On a drone's landing gear, a level crossbar ties two splayed legs together. Each joint is gripped by two half-clamps; this is one half. Datum: the point where both tube axes cross. They lie in one plane, and this half lies wholly on one side of it.

- Leg: 22 mm tube that runs straight through.
- Crossbar: 22 mm tube, 75° from the leg's upward direction. It ends 15 mm short of the datum.
- M4 x 40 bolts pass square to the plane: one through the leg, 19 mm above the datum, and one through the crossbar, 40 mm out. Grip over both halves: 33 mm.
- A 2 g landing pulls the crossbar with about 160 N. The joint mustn't rattle.
- Outdoors, chemical mist, rinsing.
- 8,000 a year.

To stop rattling, the joint has to squeeze both tubes. A one-piece moulded tee needs tapered bores and some play; a half-clamp leaves its mould sideways, so its two half-round seats can be straight and exactly 22 mm.

This half stops 0.3 mm short of the middle plane. With the same on the other side, the bolts have a 0.6 mm slit to close and press on the tubes first.

The seats run 56 mm along the leg and out to 54 mm along the crossbar. That leaves 39 mm of grip on the crossbar's end. The wall is 3.5 mm round the leg and 3 mm round the crossbar. Bosses that taper to 10.4 mm across bring the bolt faces out to 16.5 mm, half the grip.

The 160 N pull is small for two bolts and glass-filled nylon. The end faces lean by 1° for the mould.

The model, in CadQuery:

```python
"""Crossbar clamp A."""

import math
import cadquery as cq

DRAFT = 1
LEG_D = 22
LEG_SPLAY = 15
TEE_WALL = 3.5
TEE_LENGTH = 56
TEE_BRANCH = 54
TEE_BOLT = 40
GEAR_PAD = 33


def sin(a):
    return math.sin(math.radians(a))


def cos(a):
    return math.cos(math.radians(a))


TEE_BOLT_ALONG = 19


def tee_branch(angle):
    return cq.Plane(origin=(0, 0, 0), xDir=(0, 1, 0), normal=(-sin(angle), 0, cos(angle)))


TEE_SLIT = 0.6

angle = 90 - LEG_SPLAY
bolts = [(TEE_BOLT_ALONG, 0), (TEE_BOLT * cos(angle), -TEE_BOLT * sin(angle))]

# A sleeve along z, and a socket for a leg-size tube that leaves it toward -x, at the angle from +z
sleeve = cq.Workplane("XY").circle(LEG_D / 2 + TEE_WALL).extrude(TEE_LENGTH / 2, both=True)
socket = cq.Workplane(tee_branch(angle)).circle((LEG_D + 2 * TEE_WALL - 1) / 2).extrude(TEE_BRANCH)
bosses = (
    cq.Workplane("ZX")
    .workplane(offset=GEAR_PAD / 2 - 6)
    .pushPoints(bolts)
    .circle(11 / 2)
    .extrude(6, taper=3)
)

bolt_holes = cq.Workplane("ZX").pushPoints(bolts).circle(4.3 / 2).extrude(GEAR_PAD / 2)
run_bore = cq.Workplane("XY").circle(LEG_D / 2).extrude(TEE_LENGTH / 2, both=True)
branch_bore = (
    cq.Workplane(tee_branch(angle))
    .workplane(offset=2)
    .circle(LEG_D / 2)
    .extrude(TEE_BRANCH - 2)
)

tee = sleeve.union(socket).union(bosses).cut(bolt_holes).cut(run_bore).cut(branch_bore)


def branch_end(z):
    """The x of the socket's end plane at height z."""
    return (z * cos(angle) - TEE_BRANCH) / sin(angle)


# One half, clear of the slit, with draft on the three ends
top = TEE_LENGTH / 2
block = (
    cq.Workplane("ZX")
    .polyline([(top, 20), (top, branch_end(top)), (-top, branch_end(-top)), (-top, 20)])
    .close()
    .extrude(20, taper=DRAFT)
    .cut(cq.Workplane("ZX").rect(200, 200).extrude(TEE_SLIT / 2))
)

result = tee.intersect(block)
```
